A 19 mm wide camera hangs between two identical upright plates in the nose of a small quadcopter, and the pilot sets its tilt by hand from 0 to 40° upward. Take the middle of the plate's foot as datum, x forward and y up. The decks below and above are at y = 0 and 30 mm, each with a slot 10 × 2.25 mm centred on x = 0; the lower deck is 2.5 mm thick, the upper 2 mm. Posts of 5 mm diameter stand at x = 15 and x = -15.5, centred 11.25 and 10 mm from the aircraft's centre line. The camera has M2 side screws and weighs about 10 g; its body reaches 7 mm ahead of them, 10 mm behind, and 9.5 mm above and below. The plate must stay tight in outdoor vibration. The yearly need is 6,000, at low cost.

With a 10 g camera, strength hardly matters; fit does. I rout the plate from 2 mm phenolic laminate, cheap and thin enough for the slots.

One tab above and one below, each 9.75 mm long, locate it. The shoulders between them are 30.1 mm apart, 0.1 mm more than the decks, so closing the frame pinches the plate tight. Reliefs of 0.8 mm radius beside the tabs let the shoulders seat fully. The plate spans x = -11.2 to 12.2 mm, which leaves 0.3 mm to the front post.

Four 2.2 mm holes give a choice of camera position, but the foremost, at (7, 20), is only for shorter cameras: this one's body would reach x = 14 mm there, and the post beside it starts at 13.2 mm. The rearmost, at (1, 15), serves the full tilt: the body's corners swing at 11.8 mm in front and 13.8 mm behind, and the posts start at 12.2 and 14 mm. An arc slot of 6 mm radius about the top rear hole takes a second screw, but there this camera tilts only 4° before its top front corner meets the upper deck (7 sin 4° + 9.5 cos 4° = 9.97 mm, of 10 mm); the hole at (4, 17), with one screw, serves up to 14°, where the body's lower front corner reaches x = 4 + 7 cos 14° + 9.5 sin 14° = 13.1 mm, of 13.2 mm; any larger tilt needs the rearmost hole. Three windows lighten the rest and leave a truss.

CAD program (build123d, mm):

```python
"""Camera plate. A trussed cheek, placed by a tab in the bottom plate and one in the top plate, and pinched between the two."""

from build123d import *

PLATE_T = 2  # camera plate and upper deck
LONG_STANDOFF = 30
CORNER_R, TIP_R = 0.8, 0.5  # inside corners for a 1.5 mm cutter, and the tightest outside corners
TAB_PLAY = 0.25  # of a camera plate's tabs in their slots; the sheet runs up to 0.15 over
CHEEK_PINCH = 0.1  # a camera plate's shoulders are this much taller than the standoffs, so the top screws clamp it
TAB_SLOT = 10
CHEEK_HALF, CHEEK_BROW, CHEEK_STEP = 11.2, 12.2, (6.5, 8)
M2_CLEAR = 2.2
CAMERA_HOLES = [(4, 20), (7, 20), (4, 17), (1, 15)]  # about the last, a camera tilts 45 degrees clear of nose standoffs and top plate
TILT_R, TILT_ARC = 6, 45  # with one screw in the first hole, a second one 6 mm away may take this arc slot; the camera's body limits the tilt there
CHEEK_BOSS, CHEEK_BOSS_R = (5, 17.3), 6.6
CHEEK_WINDOWS = [[(-9.6, 3.3), (7.2, 3.3), (7.2, 13), (0.1, 13)], [(-8.5, 10), (-3.4, 15.5), (-8.5, 21)], [(-9.6, 27), (-0.8, 18.2), (9.4, 27)]]


def rounded(corners):
    """A sketch through corners (x, y, radius), counter-clockwise."""
    with BuildSketch() as sketch:
        Polygon(*[(x, y) for x, y, _ in corners], align=None)
        for x, y, radius in corners:
            if radius:
                fillet(sketch.vertices().sort_by_distance((x, y, 0))[0], radius)
    return sketch.sketch


height, tab = LONG_STANDOFF + CHEEK_PINCH, TAB_SLOT - TAB_PLAY
edge = [(-CHEEK_HALF, 0, TIP_R), (CHEEK_HALF, 0, TIP_R), (CHEEK_HALF, CHEEK_STEP[0], CORNER_R),
        (CHEEK_BROW, CHEEK_STEP[1], CORNER_R), (CHEEK_BROW, height, TIP_R), (-CHEEK_HALF, height, TIP_R)]
with BuildPart() as plate:
    with BuildSketch() as outline:
        add(rounded(edge))
        with Locations((0, height / 2)):
            RectangleRounded(tab, height + 2 * PLATE_T, TIP_R)
            with GridLocations(tab + 2 * CORNER_R, height, 2, 2):
                Circle(CORNER_R, mode=Mode.SUBTRACT)
    extrude(outline.sketch, PLATE_T)
    with BuildSketch() as windows:
        for corners in CHEEK_WINDOWS:
            Polygon(*corners, align=None)
        with Locations(CHEEK_BOSS):
            Circle(CHEEK_BOSS_R, mode=Mode.SUBTRACT)
        fillet(windows.vertices(), CORNER_R)
        SlotArc(Edge.make_circle(TILT_R, Plane(CAMERA_HOLES[0]), 270, 270 + TILT_ARC), M2_CLEAR)
    extrude(windows.sketch, PLATE_T, mode=Mode.SUBTRACT)
    with Locations(*CAMERA_HOLES):
        Hole(M2_CLEAR / 2)

result = plate.part
```
